Design the lid that closes the front bearing seat of an oil-filled cam housing. Lengths count from the housing's face, radii from the shaft's axis.

The seat is a 47 H7 bore. The taper bearing's cup lies 7 mm deep, with a 0.5 mm shim, 37 x 47, in front of it; the lid holds both and takes the bearings' preload plus 150 N of cam thrust. Oil stands up to the shaft's axis. An 18 mm shaft passes out through an 18 x 35 x 7 lip seal. Four M6 threads lie on radius 31, at every 90°. A plastic cap bears on the lid 10 mm out, with two M4 screws on radius 31, midway between M6 screws and opposite each other. The machine's deck lies 42 mm below the axis. Two a year.

Everything but the screw holes is round about one axis, so the lid is turned from C45 bar, then drilled and blackened.

A spigot 6.5 mm long reaches the shim; swapping the shim sets the preload without touching the lid. At 46.96 mm it slides into the bore. A groove 2.5 mm wide and 43.8 mm across takes a 2 mm O-ring, squeezed to 1.6 mm, or 20 %.

The lip seal sits in a 35 mm bore and goes in from the inside, against a 2 mm lip at the outer face. Oil pressure can't push it out.

The flange is 76 mm across: enough to surround the M6 holes on radius 31, and still 4 mm above the deck. It is 10 mm thick, as the cap's place asks, which also gives full threads for the cap's two M4 screws.

The model, in FreeCAD:

```python
"""Bearing lid."""

import math

import FreeCAD as App
import Part
from FreeCAD import Vector

FIT = 0.04
CASE_HALF = 74
SEAL_W = 7
SEAT_D = 47
CUP_Y = 67
SIDE_BOLT_R = 31
SIDE_SEAL_D = 35
SHIM_T = 0.5
SPIGOT_END = CUP_Y + SHIM_T - CASE_HALF
LID_D = 76
LID_T = 10
O_GROOVE_W = 2.5
O_GROOVE_D = 43.8
O_GROOVE_AT = 2
FLAG_CAP_ANGLES = (45, 225)
CLEARANCE = {3: 3.4, 4: 4.5, 5: 5.5, 6: 6.6, 8: 9}


def polar(r, angle):
    return r * math.cos(math.radians(angle)), r * math.sin(math.radians(angle))


def circle_of(r, angles):
    return [polar(r, a) for a in angles]


def on_top(points, z):
    return [Vector(x, y, z) for x, y in points]


def drill(shape, places, d, depth):
    return shape.cut([Part.makeCylinder(d / 2, depth, p, Vector(0, 0, -1)) for p in places])


def spin(points):
    """Revolves (radius, height) points about z."""
    corners = [Vector(r, 0, z) for r, z in points]
    face = Part.Face(Part.makePolygon(corners + corners[:1]))
    return face.revolve(Vector(0, 0, 0), Vector(0, 0, 1), 360)


SIDE_BOLTS = circle_of(SIDE_BOLT_R, range(0, 360, 90))


def side_flange_shape(d, thickness, lip_d):
    """The face against the housing lies at z = 0; the spigot holds the bearing's cup through a shim."""
    end, r, seat = SPIGOT_END, (SEAT_D - FIT) / 2, thickness - 2
    return [(18.5, end), (r - 0.5, end), (r, end + 1), (r, 0), (d / 2 - 0.5, 0), (d / 2, 0.5), (d / 2, thickness - 0.5), (d / 2 - 0.5, thickness), (lip_d / 2, thickness), (lip_d / 2, seat),
            (SIDE_SEAL_D / 2, seat), (SIDE_SEAL_D / 2, seat - SEAL_W - 1), (18, seat - SEAL_W - 2), (18, end + 0.5)]


LID_SHAPE = side_flange_shape(LID_D, LID_T, 28)
O_GROOVE = (O_GROOVE_D, -O_GROOVE_AT - O_GROOVE_W, -O_GROOVE_AT)
FLAG_CAP_SCREWS = circle_of(SIDE_BOLT_R, FLAG_CAP_ANGLES)


def groove(shape, d, z0, z1):
    return shape.cut(spin([(d / 2, z0), (d / 2 + 3, z0), (d / 2 + 3, z1), (d / 2, z1)]))


lid = spin(LID_SHAPE)
lid = groove(lid, *O_GROOVE)
lid = drill(lid, on_top(SIDE_BOLTS, LID_T), CLEARANCE[6], LID_T)
lid = drill(lid, on_top(FLAG_CAP_SCREWS, LID_T), 4, LID_T)

result = lid
Part.show(result)
```
